Two of these strips, side by side in quartz sand, are what melts in a 160 A, 80 V DC battery fuse link. Each carries 80 A.

Take the middle of the link as datum, with x along it. Each strip is spot welded at both ends to the flat flank of a copper foot. The feet start at x = ±17.9 and are 5 mm deep, with 12.5 mm of flat height. The flanks lie 6 mm from the centreline of a cavity 19 mm wide, and at least 3 mm of sand must remain at the wall. There is free room toward the centreline for 3 mm.

- On a short circuit the strip must melt right across at 8,750 A²s or less.
- Cold resistance: 0.85 milliohm at most.
- On a slow overload, tin from a 1.2 mm wire, soldered across the middle, must reach the places that melt.
- The feet may move a few tenths of a millimetre, and heat adds 0.06 mm of growth.

Yearly need: 400,000.

Copper melts at about 116,000 A²s for 1 mm², so 8,750 A²s allows 0.27 mm². I take soft copper, 0.1 mm thick and 11 mm wide, with five necks of 0.5 mm in a row: 0.25 mm², or 7,250 A²s. The necks are what 1.7 mm holes at 2.2 mm pitch leave, with half holes at the edges. The full width elsewhere keeps the resistance down.

There are two rows, 2.4 mm either side of the middle. Between them a 45° groove, 1.2 mm deep, holds the tin about 0.5 mm from the holes.

Two further folds at x = ±12, 2 mm deep, flex when the feet move, so the necks don't have to. All three point toward the centreline, which keeps 3.4 mm of sand at the wall. The 44.5 mm length laps each foot by 4.35 mm.

A progressive die suits the number. Neighbouring holes are too close to punch together, so alternate ones are punched at two stations. Slides then form the folds.

CAD program (OpenSCAD, mm):

```openscad
// Element strip.
//
// The origin is midway along the link, on the plane of the feet's flanks, 6 mm from the centreline.
// z points to the cavity's wall, so the folds go down, toward the centreline.

$fn = 96;
eps = 0.01;

STRIP_T = 0.1;
STRIP_L = 44.5;
// a row on each lip of the tin's groove
NECKS = 5;
NECK_GAP = 0.5;
NECK_HOLE_D = 1.7;
ROW_X = 2.4;
GROOVE_DEPTH = 1.2;
GROOVE_ANGLE = 45;
GROOVE_R = 0.3;  // inside of the bends
// two bare folds take up heat growth and the feet's movement
RELIEF_X = 12;
RELIEF_DEPTH = 2;
GROOVES = [[-RELIEF_X, RELIEF_DEPTH], [0, GROOVE_DEPTH], [RELIEF_X, RELIEF_DEPTH]];
STRIP_W = NECKS * (NECK_GAP + NECK_HOLE_D);
NECK_HOLES = [for (x = [-ROW_X, ROW_X], k = [0 : NECKS]) [x, (k - NECKS / 2) * STRIP_W / NECKS]];

slope = tan(GROOVE_ANGLE);
fold_r = GROOVE_R + STRIP_T / 2;  // at the middle of the strip's thickness

// Points of an arc from angle a to angle b.
function arc(centre, r, a, b) =
    let (steps = ceil($fn * abs(b - a) / 360))
    [for (i = [0 : steps])
        let (t = a + (b - a) * i / steps)
        centre + r * [cos(t), sin(t)]];

// One side of the folded strip, with round folds: 1 for the top, -1 for the underside.
function outline(side) =
    let (
        h = side * STRIP_T / 2,
        folds = [for (g = GROOVES)
            let (
                x = g[0],
                depth = g[1],
                run = depth / slope + fold_r * tan(GROOVE_ANGLE / 2),
                bottom = [x, -depth + fold_r / cos(GROOVE_ANGLE)]
            )
            each concat(
                arc([x - run, -fold_r], fold_r + h, 90, 90 - GROOVE_ANGLE),
                arc(bottom, fold_r - h, 270 - GROOVE_ANGLE, 270 + GROOVE_ANGLE),
                arc([x + run, -fold_r], fold_r + h, 90 + GROOVE_ANGLE, 90)
            )]
    )
    concat([[-STRIP_L / 2, h]], folds, [[STRIP_L / 2, h]]);

function reversed(points) = [for (i = [len(points) - 1 : -1 : 0]) points[i]];

module strip() {
    translate([0, 0, STRIP_T / 2])
        rotate([90, 0, 0])
            linear_extrude(height = STRIP_W, center = true)
                polygon(concat(outline(1), reversed(outline(-1))));
}

difference() {
    strip();
    for (p = NECK_HOLES)
        translate([p[0], p[1], -eps])
            cylinder(d = NECK_HOLE_D, h = STRIP_T + 2 * eps);
}
```
